A benchtop coater spins wafers in an open bowl at up to 10,000 rpm. This part closes the bowl and carries the dispensing syringe. It lifts off by hand.

- Bowl rim: 220 mm inside, 240 mm outside.
- Syringe holder: on the axis, at most 0.7 mm off the bowl's. It stands on a foot 30 mm across, with an M20 spigot 14 mm long below. The nut under the lid, also 30 mm across, needs 8 mm of that thread.
- Air enters between 15 and 24 mm radius, under the holder's flange, which is 50 mm across and lies 1 mm above the lid. The exhaust bore is 12.5 mm.
- Two reed switches lie opposite each other at 114 mm radius, tips 5 mm below the rim. Each closes with a magnet (5 mm across, 4 mm high) within 5 mm. Over each, the rim has a slot 6.5 mm wide and 1.5 mm deep.
- Loads: 30 N from a thumb on the syringe; fragments of a wafer carrying 42 J.
- Photoresist, isopropanol; 10 to 40 °C.
- Yearly number: 300.

Polypropylene stands the solvents and is tough, which matters when a wafer breaks. The lid is routed from 6 mm sheet, whose faces stay as supplied.

The edge is cut down to 4 mm. This leaves a step 219.2 mm across and 2 mm deep, with 0.4 mm play in the bowl. The 20.5 mm centre hole adds 0.25 mm, so the holder can sit 0.65 mm off.

The full 6 mm in the middle leaves 8 mm of spigot for the nut. Under 30 N it sags about 0.55 x 30 x 110² / (1,300 x 6³) = 0.7 mm.

Six 5 mm holes at 19.5 mm radius give 118 mm² for air. The 1 mm gap under the flange passes less: round the holes' edges it leaves 6 x π x 5 x 1 = 94 mm², about three quarters of the exhaust's 123 mm².

The magnets press into blind 4.8 mm holes and stand 1.2 mm proud. They drop into the rim's slots, 3.8 mm from the switches. Turned well away, the lid rides on its magnets and the switches stay open.

The lid only rests on the bowl, so containing fragments is to be tested.

The model, in build123d:

```python
"""Lid."""

from math import cos, radians, sin
from build123d import *

EDGE = 0.5  # edge break and lead-in
LID_D, LID_EDGE_T = 242, 4
LID_STEP_D, LID_STEP_H, LID_HOLE = 219.2, 2, 20.5
AIR_INLET_R, AIR_INLET_D, AIR_INLET_COUNT = 19.5, 5, 6  # under the holder's flange
REED_R, REED_ANGLE = 114, 135  # two reed probes stand opposite in the bowl's wall, so that a lid tilted any way opens one
MAGNET_D, MAGNET_H, MAGNET_GRIP, MAGNET_PROUD = 5, 4, 0.2, 1.2
MIN_Z = (Align.CENTER, Align.CENTER, Align.MIN)
CUT = Mode.SUBTRACT


def rod(diameter, z0, z1, mode=Mode.ADD):
    """A round boss or bore along z, at each current location."""
    with Locations((0, 0, min(z0, z1))):
        Cylinder(diameter / 2, abs(z1 - z0), align=MIN_Z, mode=mode)


def rims(part, *circles):
    """The round edges about z that are given as (diameter, z)."""
    return [
        edge
        for edge in part.edges().filter_by(GeomType.CIRCLE)
        if any(abs(2 * edge.radius - d) < 0.004 and (edge.arc_center - Vector(0, 0, z)).length < 0.004 for d, z in circles)
    ]


def bolt_circle(radius, start=0, count=4):
    return [(radius * cos(radians(start + k * 360 / count)), radius * sin(radians(start + k * 360 / count))) for k in range(count)]


REEDS = bolt_circle(REED_R, REED_ANGLE, 2)
AIR_INLETS = bolt_circle(AIR_INLET_R, count=AIR_INLET_COUNT)

with BuildPart() as lid:
    rod(LID_D, 0, LID_EDGE_T)
    rod(LID_STEP_D, -LID_STEP_H, 0)
    chamfer(rims(lid, (LID_D, LID_EDGE_T), (LID_STEP_D, -LID_STEP_H)), EDGE)
    Hole(LID_HOLE / 2)
    with Locations(AIR_INLETS):
        Hole(AIR_INLET_D / 2)
    with Locations(REEDS):
        rod(MAGNET_D - MAGNET_GRIP, 0, MAGNET_H - MAGNET_PROUD, CUT)

result = lid.part
```
